We need the back of a 600 V CAT III clamp meter's case, which also houses the cells. x runs from the centre line toward the trigger, y up from the foot, z back from the seam.
- Front shell: 54.8 mm wide with its grip; a tongue 2.8 mm high crosses the seam. Screw bosses at (0, 9.5) and (0, 124.5).
- Rear grip: TPE, 1.2 mm thick, moulded onto this shell around its bare panel.
- Jaw pins: 4 mm, at (−17.1, 123.5) and (21, 131), ending at z 12. The jaws there reach z 8.
- Fixed jaw: a 3 mm dowel at (−21, 153), ending at z 9.2.
- Moving jaw: turns 24° on the pin at (21, 131); its trigger swings into the case, down to y 100. Its return spring, 8 mm wide and 24 mm long, lies on the seam and runs from (3, 109.5) toward the trigger.
- Coil: x −16.7 to 16.3, y 129 to 146.2, reaching z 11.5.
- Three AAA cells and their plates, 0.4 mm thick.
- Battery door: 39.2 mm wide, y 20.6 to 89.5, with a skirt 2.75 mm deep round the cells, 1.5 mm at the foot end. A hook there, 10 mm wide, reaches 1.5 mm past the door's edge, 1.3 mm of it under the shell; an M2 screw at (0, 85.7) holds the top in a 4 mm long insert.
- Socket heads: 7 mm across, at (±9.5, 13.5), ending at z 8.5; 30 N pushes them back.
- The hand must stop short of the jaws, near y 140.
- Nothing beyond z 20.
- 1 m falls; 100,000 a year.

Most of this half is pockets, slots and ribs, which a mould gives at no extra work. The shell is injection moulded in ABS V0, for falls and fire.

- The cells lie side by side, 10.8 mm apart, in a well with a floor that parts them from the board. Slots in the well hold the plates.
- A groove 3 mm deep surrounds the well. With the door's skirt in it, the way from the door's seam to the cells runs down and up again.
- Two ribs end 0.2 mm behind each socket's head. At 30 N they bear on about 8 mm², under 4 MPa.
- The holes for the jaw pins open in cones 5.2 mm wide, which find the pins as the shell is lowered over them unseen.
- The case screws sit in deep wells, 2 mm from the seam, so 10 mm screws are long enough.
- A hollow guard stands out about 7 mm at each side and stops the hand.

The model, in build123d:

```python
"""Rear shell."""

import math
from functools import cache
from build123d import *

HALF_W, FOOT_R, CORNER_R = 27.4, 43, 12
WAIST = [(HALF_W, 96, 100), (25, 119, 120)]  # x, y and radius of each turn of the side
SHOULDER = (28.7, 150)
FACE, EDGE_R, CASE_DRAFT = 15, 4.5, 3  # seam to back and to front
SKIN, WALL, FLOOR = 1.2, 3.4, 2.6  # the grip, and sides and floor with the grip on them
INSIDE = FACE - FLOOR
GUARD_Y, GUARD_R, GUARD_W, GUARD_H = 141.6, 126, 8.5, 16.5
GUARD_REACH = 31
GUARD_BACK = 30.6
NECK_H, EAR_Y, THROAT_Y, THROAT_W, THROAT_R = 10.4, 156.5, 150, 30.6, 6.2
BAND_X, BAND_Y, BAND_END = 21.1, 5.4, 79  # inner edge of the grip
SWOOP = [(29, 133.8), (-5.5, 114.8), (-BAND_X, 72)]
PANEL = [(18.6, 97), (18.6, 129), (-2, 115.3), (-14, 97)]  # sunk field for the ratings
PANEL_DEEP = 0.4
CASE_SCREWS, SCREW_WELL, SCREW_SEAT = [(0, 9.5), (0, 124.5)], 5.4, 2
RIB, LIP_T, LIP_H, THROAT_T = 1.5, 1.1, 2.8, 2.5
COVE = 0.5  # inside corners of the mouldings
JAW_OUT = 27.4
JAW_IN = 14.3
BASE_H = 8
ARCH_Y, ARCH = 166.3, [(54, 41), (18.5, 49)]  # radius and angle of the outer arcs
WINDOW_Y, WINDOW_TOP = 168, (3.4, 196.8)
TIP_GAP = 0.5
HORN_AT, HORN_L, HORN_ANGLE = (28, 145.2), 15.4, 12  # carries the guard on across the trigger's slot
KNEE, CROOK_X, CROOK_Y = ((21.6, 133), (JAW_OUT, 146)), 17.1, 146.8  # where the jaw turns in, and steps round the coil
TRIGGER = [(28.4, 143), (35.8, 124.6), (45.6, 110)]  # the finger's face
TRIGGER_FOOT = [(35.8, 103.7), (19.5, 100.2)]
JAW_PLAY = 0.2
PIVOT, ANCHOR, PIN_D, PIN_L, OPENING = (21, 131), (-CROOK_X, 123.5), 4, 24, 24
HUB_R = 3.5
PIN_LEAD = 0.6
DOWEL_AT = (-21, 153)
DOWEL = (3, 1.2)
SPRING_Y = 109.5
SPRING_X = 3
SPRING_D = 8
SEAT_L = 4
BARRIER_T = 1.2
POCKET_Y = 99.3
POCKET_TOP = 123
STOP_ARM = 15
STOP_L = 12.5
CORE_IN = 2.7
STACK = 10.5
LEG_Y = 137.6
LEG_H = 4.8
TUBE = 1
BUILD = 4.2
JACKET = 0.9
RIM = TUBE + BUILD
DOOR_W, DOOR_YS, DOOR_R, DOOR_T, DOOR_GAP = 39.2, (20.6, 80.2), 4.5, 1.6, 0.2
PEAK_W, PEAK_R, DOOR_SCREW = 16, 4.2, (0, 85.7)
LEDGE = FACE - DOOR_T
HOOK_W = 10
HOOK_TOE = 1.5
INSERT_Z = 11.8
DOOR_BOSS = 7
WELL_WALL = 1.4
GROOVE = (1.1, 2.7)
GROOVE_H = 3
SWING_ROOM = 0.9
FENCE_Z, FENCE_R = 6.5, 2.2  # a fence round the hook's slot laps the sockets' wells
CELL_PITCH = 10.8
CELL_L = 44.3
WELL_Y = 51.6
WELL_FLOOR = 2.7
PLATE_T = 0.4
PLATE_W = 9.2
PIP_H = 0.7
TAIL = (2.6, 4.5)
CELL_SPRING = (3.7, 0.4, 5.6)  # outside, wire, fitted length: it lands within the minus pole's flat of 4.3
WELL_HALF = (PIP_H + CELL_L + CELL_SPRING[2]) / 2
PLATES = [(CELL_PITCH, -1, 1), (CELL_PITCH / 2, 1, 2), (-CELL_PITCH / 2, -1, 2), (-CELL_PITCH, 1, 1)]  # x, end of the well, cells spanned
CELLS = [(CELL_PITCH, -1), (0, 1), (-CELL_PITCH, -1)]  # x, and the end at which its minus pole lies
SOCKETS = [(-9.5, 13.5), (9.5, 13.5)]
WELL_Z = 5
WELL_T = 2.5
SOCKET_HEAD = (7, 1)
MIN, MID, MAX = Align.MIN, Align.CENTER, Align.MAX
ON = (MID, MID, MIN)


def block(outline, z0, z1, taper=1, edge=0):
    """The outline at z0, narrowing by its draft toward z1, where its edge may be rounded."""
    start = Plane((0, 0, z0), z_dir=(0, 0, z1 - z0))
    with BuildPart() as solid:
        for face in outline.faces():
            prism = extrude(Pos(Z=z0) * face, abs(z1 - z0), dir=start.z_dir, mode=Mode.PRIVATE).solid()
            add(prism.draft([f for f in prism.faces() if abs(f.normal_at().Z) < 0.5], start, taper) if taper else prism)
        if edge:
            fillet(solid.edges().filter_by_position(Axis.Z, z1 - 0.01, z1 + 0.01), edge)
    return solid.part


def discs(d, *places):
    with BuildSketch() as sketch, Locations(*places):
        Circle(d / 2)
    return sketch.sketch


def slabs(w, h, *places, r=0):
    with BuildSketch() as sketch, Locations(*places):
        RectangleRounded(w, h, r) if r else Rectangle(w, h)
    return sketch.sketch


def area(x0, x1, y0, y1):
    return slabs(x1 - x0, y1 - y0, ((x0 + x1) / 2, (y0 + y1) / 2))


def band(y0=0, y1=220):
    return area(-50, 50, y0, y1)


def grown(outline, by):
    """The outline moved out by so much, in lines and true arcs."""
    if not by:
        return outline
    wire = outline.face().outer_wire().offset_2d(by, kind=Kind.INTERSECTION)
    edges = [e if e.geom_type in (GeomType.LINE, GeomType.CIRCLE) else Edge.make_three_point_arc(e @ 0, e @ 0.5, e @ 1) for e in wire.edges()]
    with BuildSketch() as sketch:
        make_face(edges)
    return sketch.sketch


def corners(sketch, *points):
    return [sketch.vertices().sort_by_distance((*p, 0))[0] for p in points]


@cache
def arch(knee, out=0, top=0):
    """The right half of the jaws' outline, so far under their side and their crown."""
    start = (JAW_OUT - out, ARCH_Y + out - top)
    with BuildSketch() as outside:
        with BuildLine():
            Polyline((-20, knee[0][1]), *knee, start)
            side = JernArc(start, (0, 1), ARCH[0][0] - out, ARCH[0][1])
            crown = JernArc(side @ 1, side % 1, ARCH[1][0] - out, ARCH[1][1])
            Polyline(crown @ 1, (-20, (crown @ 1).Y), (-20, knee[0][1]))
        make_face()
    return outside.sketch


@cache
def window():
    with BuildSketch() as inside:
        with BuildLine():
            Polyline(WINDOW_TOP, (-25, WINDOW_TOP[1]), (-25, LEG_Y + LEG_H / 2 + CORE_IN), (JAW_IN, LEG_Y + LEG_H / 2 + CORE_IN), (JAW_IN, WINDOW_Y))
            TangentArc((JAW_IN, WINDOW_Y), WINDOW_TOP, tangent=(0, 1))
        make_face()
        fillet(corners(inside, WINDOW_TOP), 2.5)
    return inside.sketch


@cache
def limb():
    """The right jaw from tip to heel."""
    return arch(KNEE) - window() - area(-30, TIP_GAP / 2, 120, 220) - area(-30, CROOK_X, 120, CROOK_Y)


@cache
def trigger_face():
    return Edge.make_three_point_arc(*TRIGGER)


@cache
def jaw_outline(moving):
    with BuildSketch() as jaw:
        if moving:
            with BuildLine():
                add(trigger_face())
                ThreePointArc(TRIGGER[2], *TRIGGER_FOOT)
                Polyline(TRIGGER_FOOT[1], (TRIGGER_FOOT[1][0], 125), (CROOK_X, PIVOT[1] - 1), (CROOK_X, 143), TRIGGER[0])
            make_face()
            fillet(corners(jaw, TRIGGER[2]), 2.5)
            with Locations(HORN_AT):
                SlotOverall(HORN_L, GUARD_W - 0.5, rotation=HORN_ANGLE)
            add(limb())
            fillet(corners(jaw, (JAW_OUT, 149), (29, 141.3), (TRIGGER_FOOT[1][0], 125)), 0.6)
        else:
            with BuildLine():  # a tail runs past the coil to the pin
                eye = CenterArc(ANCHOR, KNEE[0][0] - CROOK_X, 180, 270)
                Polyline(eye @ 1, (-CROOK_X, KNEE[0][1]), (-KNEE[0][0], KNEE[0][1]), eye @ 0)
            make_face()
            add(limb().mirror(Plane.YZ))
    return jaw.sketch


def seat_outline(long=2):
    half = SPRING_D / 2 + 0.3
    return area(-RIB, long, -half - RIB, half + RIB) - area(0, long + 1, -half, half)


def spring_seat(floor, long=2):
    """A pocket for the return spring's end at the origin, open toward +x."""
    return block(seat_outline(long), floor, 0, 0.5) + block(area(-1, 2, -0.6, 0.6), floor, SPRING_D / 2 + 0.3, 0)


def footed(half, y):
    """The round foot that starts at height y, as far as half to each side."""
    top = y + FOOT_R - math.sqrt(FOOT_R**2 - half**2)
    return (-half, top), (0, y), (half, top)


@cache
def case_outline(inset=0):
    foot = footed(HALF_W, 0)
    side = [foot[2], *[(x, y) for x, y, _ in WAIST], SHOULDER]
    with BuildSketch() as case:
        with BuildLine():
            ThreePointArc(*foot)
            Polyline(*side, *[(-x, y) for x, y in side[::-1]])
        make_face()
        for x, y, r in [(*foot[2], CORNER_R), *WAIST]:
            fillet(corners(case, (x, y), (-x, y)), r)
    return grown(case.sketch, -inset)


def above_guard(by=0):
    return discs(2 * (GUARD_R - by), (0, GUARD_Y + GUARD_R))


@cache
def case_body(inset=0, floor=0):
    return block(case_outline(inset), 0, FACE - floor, CASE_DRAFT, EDGE_R - inset) - block(above_guard(), -1, 20, 0)


def guard(crest, wall=0):
    with BuildPart() as bead:
        for z, reach, width in (0, GUARD_REACH, GUARD_W), (GUARD_H - wall, crest, GUARD_W - 1):
            angle = math.degrees(math.asin(reach / GUARD_R))
            with BuildSketch(Plane.XY.offset(z)):
                with BuildLine(mode=Mode.PRIVATE):
                    line = CenterArc((0, GUARD_Y + GUARD_R), GUARD_R, 270 - angle, 2 * angle)
                SlotArc(line, width - 2 * wall)
        loft(ruled=True)
        fillet(bead.edges().group_by(Axis.Z)[-1], 3.3 - wall)
    return bead.part


@cache
def bare_zone():
    """Where the hard shell shows: the panel on its face, and the guard."""
    foot = footed(BAND_X, BAND_Y)
    with BuildSketch() as zone:
        with BuildLine():
            ThreePointArc(*foot)
            ThreePointArc(*SWOOP)
            Line(SWOOP[2], foot[0])
            Polyline(foot[2], (BAND_X, BAND_END - 10), (BAND_X + 1, BAND_END), (40, BAND_END), (40, SWOOP[0][1]), SWOOP[0])
        make_face()
        fillet(corners(zone, foot[0], foot[2]), 5)
        fillet(corners(zone, (BAND_X + 1, BAND_END)), 2.5)
        add(above_guard(-GUARD_W / 2 - 1.6) & band())
    return block(zone.sketch, 0, FACE + 1, 0.7)


def trigger_slot():
    return block(area(JAW_IN - 0.3, 50, POCKET_Y, 170), 0, BASE_H + JAW_PLAY)


def coil_room(by=0):
    """What the coil's upper edge takes from the guard."""
    return Pos(0, LEG_Y + LEG_H / 2, STACK / 2) * Rot(Y=90) * Cylinder(RIM + JACKET + 0.35 + by, 2 * (CROOK_X - 0.1 + by), mode=Mode.PRIVATE)


def rooted(outline, taper=1):
    """A rib or boss from the shell's floor to the seam, with a cove round its root."""
    with BuildPart() as rib:
        add(block(grown(outline, COVE + 0.1), INSIDE, INSIDE + 0.2, 0))
        add(block(outline, INSIDE + 0.1, 0, taper))
        fillet(rib.edges(Select.NEW), COVE)
    return rib.part


@cache
def shell_half(crest):
    """What both shells share: body, hollow guard, neck, the trigger's pocket and the pins' bosses."""
    ceiling = BASE_H + JAW_PLAY
    with BuildSketch() as neck:
        add(area(-JAW_OUT, JAW_OUT, GUARD_Y, EAR_Y) & above_guard(1))
        add(slabs(THROAT_W, 30, (0, THROAT_Y + 15), r=THROAT_R), mode=Mode.SUBTRACT)
        fillet(corners(neck, (-JAW_OUT, EAR_Y), (JAW_OUT, EAR_Y)), 1.1)
    with BuildPart() as shell:
        add(case_body())
        add(bare_zone(), mode=Mode.INTERSECT)
        add(case_body(SKIN, SKIN))
        add(guard(crest))
        add(block(neck.sketch, 0, NECK_H, edge=0.8))
        add(case_body(WALL, FLOOR), mode=Mode.SUBTRACT)
        add(guard(crest, 2), mode=Mode.SUBTRACT)
        add(block(area(-CROOK_X - 0.4, CROOK_X + 0.4, GUARD_Y, THROAT_Y - THROAT_T), 0, ceiling), mode=Mode.SUBTRACT)
        add(coil_room(), mode=Mode.SUBTRACT)
        add(block(discs(2 * HUB_R, PIVOT, ANCHOR), INSIDE + 0.2, ceiling) & case_body(SKIN + 0.2, SKIN))
        add(block(discs(DOWEL[0] + 0.1, DOWEL_AT), 0, BASE_H + DOWEL[1] + JAW_PLAY, 0), mode=Mode.SUBTRACT)  # keeps the fixed jaw from turning on its pin
        add(trigger_slot(), mode=Mode.SUBTRACT)
        add(block(grown(jaw_outline(False), 0.1) & area(-40, 0, 115, 165), 0, ceiling), mode=Mode.SUBTRACT)
        with BuildSketch(mode=Mode.PRIVATE) as pocket:  # parts the trigger from the board
            add(area(SPRING_X - RIB, HALF_W - WALL + 0.5, POCKET_Y - RIB, POCKET_Y) + area(SPRING_X - RIB, SPRING_X, POCKET_Y - RIB, POCKET_TOP))
            with Locations(Location(PIVOT, -OPENING)), Locations((TRIGGER_FOOT[1][0] - PIVOT[0] + 0.1, -STOP_ARM)):
                Rectangle(STOP_L, RIB, align=(MAX, MID))  # the open stop
        add(rooted(pocket.sketch, 0.5))
        add(spring_seat(INSIDE + 0.2, SEAT_L).moved(Location((SPRING_X, SPRING_Y))))
    return shell.part


def lip(play=0):
    """The front shell's tongue, along the rim, the throat and the spring's seat."""
    rim = case_outline(WALL - LIP_T - play) - case_outline(WALL + 3 * play) - band(POCKET_TOP + 1 + play) - area(0, 50, POCKET_Y - 3 + play, EAR_Y)
    throat = slabs(2 * JAW_IN - 1 + 10 * play, LIP_T + 2 * play, (0, THROAT_Y - THROAT_T + LIP_T / 2))
    seat = Pos(SPRING_X, SPRING_Y) * grown(seat_outline(SEAT_L), 2 * play - 0.12)  # the spring's whole end bears on the front shell
    return block(rim + throat, 0, LIP_H + 2 * play, 0) + block(seat, 0, SPRING_D / 2 + 2 * play, 0.5)


def door_outline(gap=0):
    low, high = DOOR_YS
    with BuildSketch() as door:
        add(slabs(DOOR_W, high - low, (0, (low + high) / 2), r=DOOR_R))
        Polygon((-PEAK_W / 2, high), (PEAK_W / 2, high), (0, DOOR_SCREW[1] + 2 * PEAK_R), align=None)
        fillet(door.vertices().sort_by(Axis.Y)[-1], PEAK_R)
    return grown(door.sketch, gap)


def well(wall, lower=0):
    """The cells' well grown by a wall, and by so much more at its lower end."""
    return slabs(3 * CELL_PITCH + 2 * wall, 2 * (WELL_HALF + PLATE_T + wall) + lower, (0, WELL_Y - lower / 2), r=wall)


with BuildSketch() as panel:
    with BuildLine():
        Polyline(PANEL[3], *PANEL[:2])
        ThreePointArc(*PANEL[1:])
    make_face()
    fillet(panel.vertices(), 1.5)
with BuildSketch() as cradle:  # a slot for each plate and a window to each cell
    add(slabs(7.4, 2 * WELL_HALF + 0.4, *[(x, WELL_Y) for x, _ in CELLS]))
    for x, end, cells in PLATES:
        add(slabs(PLATE_W + (cells - 1) * CELL_PITCH + 0.4, PLATE_T + 0.3, (x, WELL_Y + end * (WELL_HALF + PLATE_T / 2 - 0.05))))
with BuildPart() as tub:  # the outside of the door's groove and of the cells' well
    add(block(well(GROOVE[1] + WELL_WALL, SWING_ROOM), INSIDE, LEDGE - GROOVE_H - WELL_WALL, edge=2 * COVE))
    add(block(well(WELL_WALL + 0.2), INSIDE, WELL_FLOOR - WELL_WALL, edge=2 * COVE))
    fillet(tub.edges(Select.NEW), COVE)
half, toe, heel = HOOK_W / 2 + 0.3, DOOR_YS[0] - HOOK_TOE - 0.3, WELL_Y - WELL_HALF - PLATE_T - GROOVE[0]
hook_slot = area(-half, half, DOOR_YS[0] - DOOR_GAP, heel)
with BuildSketch() as hook_room:
    add(area(-half, half, toe, heel - COVE))
    fillet(hook_room.vertices().group_by(Axis.Y)[0], COVE)
with BuildSketch() as fence:
    add(area(-half - BARRIER_T, half + BARRIER_T, toe - BARRIER_T, heel))
    fillet(fence.vertices().group_by(Axis.Y)[0], FENCE_R)
tail_slots = slabs(TAIL[0] + 0.4, 1, *[(x, WELL_Y + end * (WELL_HALF + PLATE_T - 0.5)) for x, end, cells in PLATES if cells == 1])
with BuildPart() as shell:
    add(shell_half(GUARD_BACK))
    add(lip(0.1), mode=Mode.SUBTRACT)
    add(block(panel.sketch, FACE, FACE - PANEL_DEEP, 0), mode=Mode.SUBTRACT)
    # coned holes for the jaws' pins, and ribs behind the sockets' heads
    with Locations(*[(*p, BASE_H + JAW_PLAY) for p in (PIVOT, ANCHOR)]):
        Cylinder(PIN_D / 2 + 0.05, PIN_L / 2 - BASE_H, align=ON, mode=Mode.SUBTRACT)
        Cone(PIN_D / 2 + PIN_LEAD, PIN_D / 2, PIN_LEAD, align=ON, mode=Mode.SUBTRACT)
    add(block(slabs(1.2, 4, *[(x + s * 2.7, y) for x, y in SOCKETS for s in (-1, 1)]), INSIDE, WELL_Z + WELL_T + SOCKET_HEAD[1] + 0.2))
    # wells for the case screws
    add([rooted(discs(SCREW_WELL + 2 * WELL_WALL, p)) for p in CASE_SCREWS])
    add(block(discs(SCREW_WELL, *CASE_SCREWS), FACE, SCREW_SEAT, 0.5), mode=Mode.SUBTRACT)
    add(block(discs(3, *CASE_SCREWS), 0, SCREW_SEAT, 0), mode=Mode.SUBTRACT)
    # the door's ledge, the cells' well and the insert's boss
    add(block(door_outline(WELL_WALL), INSIDE + 0.3, LEDGE - WELL_WALL, 0))
    add(tub.part)
    add(block(fence.sketch, INSIDE, FENCE_Z, 0.5))
    add(block(discs(DOOR_BOSS + 3, DOOR_SCREW), INSIDE, INSERT_Z - WELL_WALL))
    add(block(discs(6.2, DOOR_SCREW), INSIDE, INSERT_Z - 6.6))
    add(block(door_outline(DOOR_GAP), FACE, LEDGE, 0.5), mode=Mode.SUBTRACT)
    add(block(slabs(3 * CELL_PITCH, 2 * WELL_HALF - 2.4, (0, WELL_Y), r=2 * COVE), LEDGE, WELL_FLOOR, 0.5, COVE), mode=Mode.SUBTRACT)
    add(block(cradle.sketch, LEDGE, WELL_FLOOR, 0.5), mode=Mode.SUBTRACT)
    add(block(slabs(1.2, 36, (-CELL_PITCH / 2, WELL_Y), (CELL_PITCH / 2, WELL_Y)), WELL_FLOOR, WELL_FLOOR + 2.5, 0))  # ribs between the cells
    add(block(discs(DOOR_BOSS + 0.4, DOOR_SCREW), LEDGE, INSERT_Z, 0), mode=Mode.SUBTRACT)
    add(block(discs(3, DOOR_SCREW), INSERT_Z, INSERT_Z - 5.4, 0), mode=Mode.SUBTRACT)
    add(block(well(GROOVE[1], SWING_ROOM) - well(GROOVE[0]), LEDGE, LEDGE - GROOVE_H, 0.5, COVE), mode=Mode.SUBTRACT)
    add(block(hook_slot, LEDGE, LEDGE - GROOVE_H - WELL_WALL, 0), mode=Mode.SUBTRACT)
    add(block(hook_room.sketch, LEDGE - WELL_WALL, FENCE_Z, -0.5), mode=Mode.SUBTRACT)
    add(block(tail_slots, WELL_FLOOR, 0, 0), mode=Mode.SUBTRACT)

result = shell.part
```
